A CO2 laser's flat beam, 7.5 mm wide, passes up through a cylinder lens, 12.7 mm in diameter and 2.5 mm thick, that has to be turned about the beam and slid along it during alignment, then locked. Take the lens carrier's top end as zero. The holder above is a tube with a 16 mm bore, from 8 mm above zero to 25.5 mm below, and an M3 set screw 13.5 mm below zero. The laser's output flange lies 91.5 mm below, and the beam should be enclosed nearly down to it. Beside the flange, a mirror adjuster comes within 14 mm of the beam's axis. One per laser, 150 a year.

Turning and sliding both call for a round piece, so it is turned from 6061 bar, 88.5 mm long. The sliding end is 15.96 mm in the 16 mm bore. Over 25.5 mm of engagement that play allows at most 0.04 / 25.5 = 1.6 mrad of tilt, and the set screw takes it up. The lens's seat is cut in the same chucking, so that lens and slide share one axis.

The seat is 12.8 mm wide and 3.5 mm deep, so the lens lies 1 mm below the rim, safe from knocks. An 11 mm bore leaves a ledge under the lens and clears the 7.5 mm beam.

Below 30.5 mm the outside grows to 18 mm. This shoulder stops the cell after 5 mm of upward travel, before it runs out of bore. The lower end stays 3 mm above the flange, which is the travel down. At 9 mm radius it passes the mirror adjuster with 5 mm to spare.

The part in FreeCAD (millimetres):

```python
"""Lens cell. Carries the spreading lens, and screens the beam down to the laser's window."""

import FreeCAD as App
import Part
from FreeCAD import Vector

LASER_Z = 470
LASER_L = 860
FLANGE_T = 20
BENCH_Z = 1488
SHAPING_GAP = 54
SHAPING_SEAT = 3.5
SHAPING_BORE = 11
SHAPER_L = 72
SHAPER_SPIGOT = (18, 7.5)
CELL_D = 16
CELL_TOP = SHAPER_SPIGOT[1] - SHAPING_GAP
CELL_L = BENCH_Z + CELL_TOP - (LASER_Z + LASER_L + FLANGE_T) - 3
LENS_D = 12.7


def half_section(*corners):
    """The half section of a turned piece, from corners (diameter, z) or (diameter, z, chamfer)."""
    spots, points = [Vector(c[0] / 2, 0, c[1]) for c in corners], []
    for k, (corner, spot) in enumerate(zip(corners, spots)):
        neighbours = spots[k - 1], spots[(k + 1) % len(spots)]
        points += [spot + (other - spot).normalize() * corner[2] for other in neighbours] if len(corner) > 2 else [spot]
    return Part.Face(Part.makePolygon(points + points[:1]))


d, slide = CELL_D - 0.04, SHAPER_L + CELL_TOP + 5
cell = half_section((SHAPING_BORE, -CELL_L), (CELL_D + 2, -CELL_L, 0.5), (CELL_D + 2, -slide), (d, -slide), (d, 0, 0.5), (LENS_D + 0.1, 0),
                    (LENS_D + 0.1, -SHAPING_SEAT), (SHAPING_BORE, -SHAPING_SEAT)).revolve(Vector(0, 0, 0), Vector(0, 0, 1), 360)

result = cell
Part.show(result)
```
